We need a floor panel that closes the gap between the two long beams of a robot track. Take the track's centreline as y = 0 and the tops of the cross members as z = 0. Three members, 80 mm wide, lie under each panel at x = -750, 0 and 750, with M6 threads at y = ±220; panels follow each other every 2,000 mm. Milled bars limit the width at y = -290 and y = +330. A turning washer on the drive passes over the strip from y = -278 to -226, with its underside at z = 40 and an 18 mm screw head below its middle, down to z = 28. A fitter may stand anywhere on the panel, so count on 1 kN midway between members or at a panel's end. Oil and dust fall on it, and we use 480 a year.

The panel spans 750 mm between members under 1 kN, so stiffness decides its shape. A flat 4 mm sheet 554 wide would sag F L³ / 48 E I = 14 mm. Turning up both long edges to 32 mm raises the second moment from about 3,000 to 70,000 mm⁴, and the sag of the lips falls to 0.6 mm. Between the lips the floor is still a 4 mm sheet 550 wide: a foot in its middle presses it down another 0.0146 F b² / D = 3.6 mm, with D = E t³ / 12 (1 - ν²) = 1.23 kN m. The moment is highest with the fitter at a panel's end, 249 mm past the last member's middle: 249 N m, which puts 102 MPa in the top of the lips, well inside S235. A foot midway between the lips there would also bend a free edge of the floor: about 190 MPa, still under the 235 of S235, but the edge would sink some 8 mm and leave a step at the seam to trip over. So a 40 x 40 x 4 angle, 530 long, is welded across under the floor at each end; it bends only 0.4 mm between the lips. The lips themselves give F a² (L + a) / 3 E I = 1.4 mm out there, with a = 249 mm, so that foot leaves a step of 1.8 mm. The angle sits 5 mm in from the panel's end, which keeps its weld out of the seam, and 164 mm clear of the last member.

The lips stand at y = ±277. That leaves 13 mm to the nearer milled bar, and 8 mm under the washer that passes above; its screw head passes 12 mm inside the lip. Bending them down instead would foul the cross members.

Each panel is 1,998 long, for a 2 mm seam. Six 7 mm holes take M6 screws with half a millimetre of play all round. It is laser-cut, folded twice on the brake, welded to its two angles and powder coated against the oil and dust. A smooth coat is slippery under oil, and a fitter stands here, so the floor between the lips is then roughened and gets an epoxy coat with grit in it, bound by a thin second coat so that no grains come loose near the drive. That adds about 1 mm, far below the screw head at z = 28. The coat is masked round the six holes, so that the screws don't clamp on grit.

The part in CadQuery (millimetres):

```python
"""Deck."""

import cadquery as cq

DECK_TIES = (-750, 0, 750)  # three under each panel
PANEL, SEAM = 2000, 2
DECK_HALF, DECK_T, DECK_LIP, DECK_SCREW_Y = 275, 4, 32, 220
END_ANGLE, END_ANGLE_T, END_ANGLE_L, END_ANGLE_IN = 40, 4, 530, 5  # stiffens each end of the floor; set in, to keep its weld out of the seam

length = PANEL - SEAM

# Sheet of one thickness, bent at an inside radius of one thickness.
inside = (
    cq.Workplane("XY")
    .box(length, 2 * DECK_HALF - DECK_T, DECK_LIP, centered=(True, True, False))
    .edges("|X and <Z")
    .fillet(DECK_T)
    .translate((0, 0, DECK_T))
)
sheet = (
    cq.Workplane("XY")
    .box(length, 2 * DECK_HALF + DECK_T, DECK_LIP, centered=(True, True, False))
    .edges("|X and <Z")
    .fillet(2 * DECK_T)
    .cut(inside)  # between the lips, its top gets a coat with grit
    .copyWorkplane(cq.Workplane("XY"))
    .pushPoints([(x, y) for x in DECK_TIES for y in (-DECK_SCREW_Y, DECK_SCREW_Y)])
    .circle(7 / 2)
    .cutBlind(DECK_T)
)

end, a, t = length / 2 - END_ANGLE_IN, END_ANGLE, END_ANGLE_T
angle = (
    cq.Workplane("XZ")
    .polyline([(end, 0), (end, -a), (end - t, -a), (end - t, -t), (end - a, -t), (end - a, 0)])
    .close()
    .extrude(END_ANGLE_L / 2, both=True)
)

result = sheet.union(angle).union(angle.mirror("YZ"))  # welded on under the floor
```
